Behind the front panel of a delivery robot sits an infrared depth camera. Design the window that hides it from guests and lets it see.

Datum: floor and body axis, x across, y away from the front, in mm. The panel is 3 thick, and its outer face is a cylinder of radius 213 about a vertical axis at y = 14. The window lies flush in a seat whose outline has a straight top edge at z 468 between x ±54, slants down to x ±70 at z 456, and curves through (±42, 427) to (0, 414); the two top corners are rounded to 14. A ledge 4 wide runs round the seat. How deep the seat is may follow your part.

The camera's face is about 18 behind the window, tilted 15 degrees down, with a view of 87 by 58 degrees. Guests touch the panel and staff wipe it. We need 3,000 a year.

The pane must look black and pass infrared, which dyed acrylic does. It is moulded rather than cut from sheet, because it is curved and has to be optically even: the tool is polished, and the gate sits on the top edge, away from the camera's view.

It is 1.5 mm thick, half of the panel. The seat is cut 1.6 deep, for the pane and 0.1 of adhesive tape, so the outside stays flush. The 1.4 behind it is left as the ledge on which the pane is stuck. Inner and outer face are cylinders about the same axis, so the thickness is constant and the camera's picture is not bent as by a lens.

The outline follows the seat with about 0.3 mm of play. That takes up the tolerance of two mouldings and leaves a gap too fine to catch a fingernail or a cloth.

The model, in CadQuery:

```python
"""Window."""

import cadquery as cq

PANEL_Y, PANEL_R = 14, 213  # axis and outer radius of the panel
WINDOW_TOP, WINDOW_TIP, WINDOW_LOW = (54, 468), (70, 456), [(42, 427), (0, 414)]  # x, z
WINDOW_T = 1.5


def facing(y):
    """The sketch plane at y, with x to the right and z up; its normal points to -y."""
    return cq.Workplane("XZ", origin=(0, y, 0))


def panel(inset=0.0):
    return cq.Workplane("XY", origin=(0, PANEL_Y, 300)).circle(PANEL_R - inset).extrude(500)


def window_prism(inset=0.0):
    """The window's outline, drawn through the panel."""
    (top_x, top_z), (tip_x, tip_z), (mid_x, mid_z) = WINDOW_TOP, WINDOW_TIP, WINDOW_LOW[0]
    low = [
        (-tip_x + 1.6 * inset, tip_z),
        (-mid_x + inset / 2, mid_z + inset),
        (0, WINDOW_LOW[1][1] + inset),
        (mid_x - inset / 2, mid_z + inset),
        (tip_x - 1.6 * inset, tip_z),
    ]
    return (
        facing(-165)
        .spline(low)
        .lineTo(top_x - inset / 3, top_z - inset)
        .lineTo(-top_x + inset / 3, top_z - inset)
        .close()
        .extrude(45)
        .edges("|Y")
        .edges(">Z")
        .fillet(14)
    )


result = window_prism(0.3).intersect(panel()).cut(panel(WINDOW_T))
```
